An ultrasonic module stands upright at the nose of a robot car, and this small board carries it and connects it through four M2.5 pan-head screws (heads 4.5 mm wide, 1.7 mm high) in the nose: battery plus, 3.3 V, ground and one signal line, which the module's trigger and echo share. Midway between two M2 nuts, 4 mm across flats, which stand on the nose at x ±7.3 mm, lies the datum, with y forwards: the screws are at (±12.9, 1.1) and (±8.4, 7.1) mm, and the module's 0.64 mm square pins come down at y = 18.0 mm, 2.54 mm apart about the centre line. The module's foot rests on the board, with its rear face at y = 22.0 mm. A card slides in overhead and leaves only about 3.2 mm above the nose at the rear screws; 10,000 boards a year are needed.

Screws that serve as contacts need copper under their heads, so this is an FR4 circuit board, drilled and routed.

The card sets the thickness. With 1.7 mm screw heads, a usual 1.6 mm board would reach 3.3 mm and touch it. At 1.2 mm the heads end at 2.9 mm.

The outline is a disc of 33.4 mm centred at y = 6.0 mm. It takes in all four screws and reaches y = 22.7 mm, just under the module's foot.

The two M2 nuts would keep a full disc from lying flat. A round bite of 21 mm, centred at y = −3.1 mm, clears their corners by about 0.25 mm. What remains is a crescent whose two horns hold the rear screws. The horns are rounded by 2.8 mm.

The screw holes are 2.7 mm. The square pins measure 0.9 mm across their corners and get 1 mm holes.

CAD program (build123d, mm):

```python
"""Sonar board, with its underside at z = 0.

Here y runs rearwards, and the datum midway between the two M2 nuts lies at y = -72.7.
"""

from build123d import *

BOARD_T = 1.6
M25_HOLE = 2.7
LEAD_HOLE = 1
HEADER_PITCH = 2.54
SONAR_BOARD_T, SONAR_BOARD_D, SONAR_BOARD_Y = 1.2, 33.4, -78.7
BITE_D, BITE_Y, HORN_R = 21, -69.6, 2.8
SONAR_SCREWS = [(-12.9, -73.8), (-8.4, -79.8), (8.4, -79.8), (12.9, -73.8)]
SONAR_Y = -96.3
HEADER_BACK = 4


def row(count, pitch):
    return [(k - (count - 1) / 2) * pitch for k in range(count)]


HEADER_PADS = [(x, SONAR_Y + BOARD_T + HEADER_BACK) for x in row(4, HEADER_PITCH)]


def drill(diameter, places):
    with Locations(*places):
        Hole(diameter / 2)


def sonar_board_outline():
    with BuildSketch() as outline:
        with Locations((0, SONAR_BOARD_Y)):
            Circle(SONAR_BOARD_D / 2)
        with Locations((0, BITE_Y)):  # clears the two M2 nuts
            Circle(BITE_D / 2, mode=Mode.SUBTRACT)
        fillet(outline.vertices().group_by(Axis.Y)[-1], HORN_R)
    return outline.sketch


with BuildPart() as board:
    extrude(sonar_board_outline(), SONAR_BOARD_T)
    drill(M25_HOLE, SONAR_SCREWS)
    drill(LEAD_HOLE, HEADER_PADS)

result = board.part
```
